- Tray that latches a 3.9 kg filter fan into a cabinet wall and backs its mat. 20,000 a year.
- Datum: cut-out's centre on the wall's outer face; y up, z inward.
- Wall: cut-out 292 square, sheet 1 to 4.4. Fitted by hand from the front.
- Foam seal, 5 high, inside 297 x 292; squeezed 25 to 45 %, pushing up to 130 N.
- Mat 285 square, its corners cut back by 13.5 in x and 92.5 in y, 12 thick, pressed to 10.2 by a rim at z 14.1.
- Cover: four hooks, 16 wide, bore 3.3, at x ±80 and ±116, y -157, z -3.3. Catches at x ±136.6, y 122, hooking at z 17.6. At 30° open, stay barbs need stops at x ±137, y -114, z -2.
- Behind: funnel plate with port 260 square, corners R55; 4.2 x 13 screws on 250 square, through cups 9.6 wide and 11.5 deep that take bosses. Its gasket can cover floor openings.
- Turning parts start at z 54.5; ISO 13857 applies.
- Moulds have slides, no lifters.

The tray needs a snap that fits any sheet and a floor that stops fingers. PC-ABS V0, injection moulded, gives both in one piece.

The neck is 291 square. Each of four wings has four tongues with ledges at 1.8, 2.6, 3.5 and 4.4, so play stays within 0.9 and the seal keeps 26 %. Ribs stop the flange 2.8 from the wall, at 44 %. Tongues are 1.5 thick and bend 2 into recesses; the shortest sees 1.5 × 1.5 × 2 / 19.3² = 1.2 % strain. They shorten toward the corners, so slides can draw out behind them.

The wings stand on the side walls, and the neck's underside carries the weight.

Grid rings at a pitch of 10.2 leave slots of 7.9. The nearest turning parts are 30 behind the grid's face, against 20 required.

Lugs for catches and stays would trap the core. The floor is therefore open behind each, where the gasket covers it.

CAD program (CadQuery, mm):

```python
"""Base. The tray that latches into the cabinet wall and holds the mat.

y is up and z runs inward; z 0 lies 7.4 (SEAT) in front of the wall's outer face.
"""

from math import radians, tan
import cadquery as cq

SIZE = 320
CLIP = 6.5
WALL, DRAFT, ROOT_R = 2.3, 1, 0.6
PIVOT_Y = -157
PIVOT_Z = 4.1
PIVOT_D = 3
END_PLAY = 0.8
HOOKS = (80, 116)
HOOK_W = 16
CHEEK = 10
NOTCH = 38
PIVOTS = [(side * x, PIVOT_Y) for x in HOOKS for side in (1, -1)]
ARM_X, LUG_X, LUG_W, LUG_T = 136.6, 136.9, 12, 2.9
CATCH_Y = 122
CATCH_LUG = 25
STAY_TOP = -121
STAY_LUG = 5.4
LUGS = [(CATCH_Y, CATCH_LUG), (STAY_TOP + LUG_W / 2 + 0.8, STAY_LUG)]
CUT_OUT, NECK, NECK_BACK = 292, 291, 34
FLANGE_FRONT, FLANGE_BACK, FLANGE_HALF, FLANGE_FOOT, SEAT = 2.5, 4.6, 157.5, 153.5, 7.4
FLOOR = NECK_BACK - WALL
SHEETS = (1.8, 2.6, 3.5, 4.4)  # thickest sheet, with its paint, for each tongue of a wing
TONGUE_W, TONGUE_T, TONGUE_ROOT, TONGUE_LEAN, TONGUE_KNEE, SLIT, LEDGE = 7.5, 1.5, 143.5, 3, 20, 1.3, 2
WING_Y, RECESS_X, RECESS_WALL = 109.5, 141.2, 1.6  # room for a wing to bend into
SCREW_GRID, SCREW_HOLE, SCREW_SINK, SCREW_PAD = (sum(HOOKS), 308, 2, 2), 3.2, 5.6, 6
WINDOW_W, WINDOW_L = 4, LUG_W + 2
DRAIN_X, DRAIN_W, DRAIN_DEPTH = 30, 24, 1
PORT, PORT_R = 260, 55
GRID_RINGS, GRID_PITCH, GRID_W, GRID_BAR_H, GRID_RING_H, EYE_BORE = 15, 10.2, 2.6, 9, 6, 26
GRID_BAR_X, EYE_R, SPRUE_D = 7 * GRID_PITCH, 4 * GRID_PITCH, 4.5
BOSS_PITCH, BOSS_D, BOSS_H, BOSS_HOLE = 250, 8.8, 11.5, 3.4
SEAL_X = CUT_OUT + 2 * LEDGE + 1
SEAL_Y = CUT_OUT
STOP_RIB = 1.5
GASKET = 276


def clipped(side, clip):
    """A square with clipped corners."""
    return cq.Sketch().rect(side, side).vertices().chamfer(clip).reset()


def at_corners(part):
    """A feature and its mirror images in the other three quarters."""
    return part.mirror("YZ", union=True).mirror("XZ", union=True)


def neck_room():
    half, narrow = NECK / 2 - WALL, RECESS_X - RECESS_WALL
    quarter = [(half, WING_Y - 5), (narrow, WING_Y - 2), (narrow, half)]
    right = [(x, -y) for x, y in reversed(quarter)] + quarter
    return (
        cq.Workplane(origin=(0, 0, FLANGE_FRONT))
        .polyline(right + [(-x, -y) for x, y in right])
        .close()
        .extrude(FLOOR - FLANGE_FRONT, taper=DRAFT * 0.6)
        .faces(">Z")
        .edges()
        .fillet(ROOT_R)
    )


def wing_recess():
    width, height, length = SEAL_X / 2 - RECESS_X, FLOOR - FLANGE_BACK, CUT_OUT / 2 - WING_Y
    inset = length * tan(radians(DRAFT * 0.55))
    return (
        cq.Workplane("XZ", origin=(RECESS_X + width / 2, CUT_OUT / 2, FLANGE_BACK + height / 2))
        .rect(width, height)
        .workplane(offset=length)
        .rect(width - 2 * inset, height - 2 * inset)
        .loft()
    )


def lug_windows():
    """The mould has no lifters, so the floor is open behind each lug, under a pad of the gasket"""
    windows = cq.Workplane()
    width = RECESS_X - RECESS_WALL - LUG_X
    x = LUG_X + width / 2
    for y, z in LUGS:
        windows = windows.union(
            cq.Workplane(origin=(x, y, z))
            .rect(width, LUG_W)
            .workplane(offset=NECK_BACK - z)
            .center(GASKET / 2 - x, 0)
            .rect(WINDOW_W, WINDOW_L)
            .loft()
        )
    return windows.mirror("YZ", union=True)


def on_tongue(z, out=0):
    """The point (x, z) of a tongue's inner face, or one further out."""
    return TONGUE_ROOT + (FLOOR - z) * tan(radians(TONGUE_LEAN)) + out, z


def wing():
    """Tongues that shorten toward the corner. Those that clear the sheet spring out until their noses meet the cut edge,
    and the longest of them props the unit against the sheet's back with its whole ledge"""
    edge, nose = CUT_OUT / 2, SEAT + 0.4
    tongues = cq.Workplane()
    for n, sheet in enumerate(SHEETS):
        ledge = SEAT + sheet
        tongues = tongues.union(
            cq.Workplane("XZ", origin=(0, WING_Y + (n + 1) * (TONGUE_W + SLIT), 0))
            .polyline([on_tongue(FLOOR), on_tongue(nose), (edge, nose), (edge, ledge), (edge + LEDGE, ledge), (edge + LEDGE, ledge + 0.6),
                       on_tongue(TONGUE_KNEE, TONGUE_T), on_tongue(FLOOR, TONGUE_T)])
            .close()
            .extrude(TONGUE_W)
        )
    return tongues


# backs the mat; slots under 8 keep fingers from the impeller (ISO 13857)
rings = (
    cq.Sketch()
    .push([(n * GRID_PITCH, FLOOR + GRID_RING_H / 2) for n in range(1, GRID_RINGS + 1)])
    .trapezoid(WALL, GRID_RING_H, 90 - DRAFT)
)
bars = (
    cq.Sketch()
    .rect(NECK, GRID_W)
    .push([(-GRID_BAR_X, 0), (0, 0), (GRID_BAR_X, 0)])
    .rect(GRID_W, NECK)
    .reset()
    .clean()
)
eye = (
    cq.Sketch()
    .circle(EYE_R)
    .circle(EYE_BORE, mode="s")
    .rect(EYE_BORE * 0.75, EYE_R + EYE_BORE, mode="s")
)
# the bars' ends slope clear of the funnel
funnel = cq.Sketch().rect(PORT + 6, PORT + 6).vertices().fillet(PORT_R + 3).reset()
grid = (
    cq.Workplane("XZ")
    .placeSketch(rings)
    .revolve(360, (0, 0, 0), (0, 1, 0))
    .union(cq.Workplane(origin=(0, 0, FLOOR)).placeSketch(bars).extrude(GRID_BAR_H, taper=DRAFT))
    .union(cq.Workplane(origin=(0, 0, FLOOR)).placeSketch(eye).extrude(WALL))
    .intersect(cq.Workplane(origin=(0, 0, FLOOR)).placeSketch(funnel).extrude(GRID_BAR_H, taper=55))
)

flange = (
    clipped(2 * FLANGE_HALF, CLIP - 1)
    .push([(0, -FLANGE_FOOT - CLIP / 2)])
    .rect(SIZE, CLIP, mode="s")
    .reset()
    .push([(0, FLANGE_FOOT + CLIP / 2)])  # room behind the cover's finger notch
    .rect(NOTCH, CLIP, mode="s")
    .reset()
)
base = cq.Workplane(origin=(0, 0, FLANGE_FRONT)).placeSketch(flange).extrude(FLANGE_BACK - FLANGE_FRONT)

# ribs round the seal, the pivots' cheeks and pads stop on the cabinet
rib_y = FLANGE_FOOT - STOP_RIB / 2
rib_x = rib_y + (SEAL_X - SEAL_Y) / 2
cheek_x = (HOOK_W + CHEEK + END_PLAY) / 2
stops = (
    cq.Sketch()
    .push([(0, -rib_y), (0, rib_y)])
    .rect(2 * ARM_X, STOP_RIB)
    .reset()
    .push([(-rib_x, 0), (rib_x, 0)])
    .rect(STOP_RIB, 2 * WING_Y - 4)
    .reset()
    .push([(x + side * cheek_x, (y - FLANGE_FOOT) / 2) for x, y in PIVOTS for side in (1, -1)])
    .rect(CHEEK, -PIVOT_Y - FLANGE_FOOT)
    .reset()
    .rarray(*SCREW_GRID)
    .rect(SCREW_PAD, SCREW_PAD)
    .reset()
    .clean()
)
base = base.union(cq.Workplane(origin=(0, 0, FLANGE_FRONT)).placeSketch(stops).extrude(SEAT - FLANGE_FRONT))
for x, y in PIVOTS:
    base = base.union(
        cq.Workplane("YZ", origin=(x, y, PIVOT_Z))
        .circle(PIVOT_D / 2)
        .extrude((HOOK_W + 2 * CHEEK + END_PLAY) / 2, both=True)
    )

# for the fitter's ST2.9 screws, where the cabinet is shaken
base = (
    base.copyWorkplane(cq.Workplane(cq.Plane((0, 0, FLANGE_FRONT), (1, 0, 0), (0, 0, -1))))
    .rarray(*SCREW_GRID)
    .cskHole(SCREW_HOLE, SCREW_SINK, 90, SEAT)
)

base = (
    base.union(cq.Workplane(origin=(0, 0, FLANGE_BACK)).rect(NECK, NECK).extrude(NECK_BACK - FLANGE_BACK, taper=DRAFT))
    .cut(neck_room())
    .cut(at_corners(wing_recess()))
    .union(at_corners(wing()))
)

# drains in front of the seal
base = base.cut(
    cq.Workplane(origin=(0, -NECK / 2, FLANGE_FRONT))
    .pushPoints([(-DRAIN_X, 0), (DRAIN_X, 0)])
    .rect(DRAIN_W, SIZE - NECK)
    .extrude(DRAIN_DEPTH)
)

for y, z in LUGS:  # for the catches and stays
    base = base.union(
        cq.Workplane(origin=(0, 0, z))
        .pushPoints([(LUG_X + LUG_T / 2, y), (-LUG_X - LUG_T / 2, y)])
        .rect(LUG_T, LUG_W)
        .extrude(-LUG_T)
    )
base = base.cut(lug_windows())

port = cq.Workplane(origin=(0, 0, FLOOR)).rect(PORT, PORT).extrude(WALL).edges("|Z").fillet(PORT_R)
base = base.cut(port).union(grid)

# the sprue's stub
base = base.union(
    cq.Workplane(obj=cq.Solid.makeCone(SPRUE_D / 2 + 0.2, SPRUE_D / 2, WALL + BOSS_H, cq.Vector(0, 0, FLOOR)))
)

bosses = cq.Workplane(origin=(0, 0, NECK_BACK)).rarray(BOSS_PITCH, BOSS_PITCH, 2, 2)
base = base.union(bosses.circle(BOSS_D / 2).extrude(BOSS_H, taper=DRAFT))
base = base.cut(
    cq.Workplane(origin=(0, 0, NECK_BACK))
    .rarray(BOSS_PITCH, BOSS_PITCH, 2, 2)
    .circle(BOSS_HOLE / 2)
    .extrude(BOSS_H)
)

result = base
```
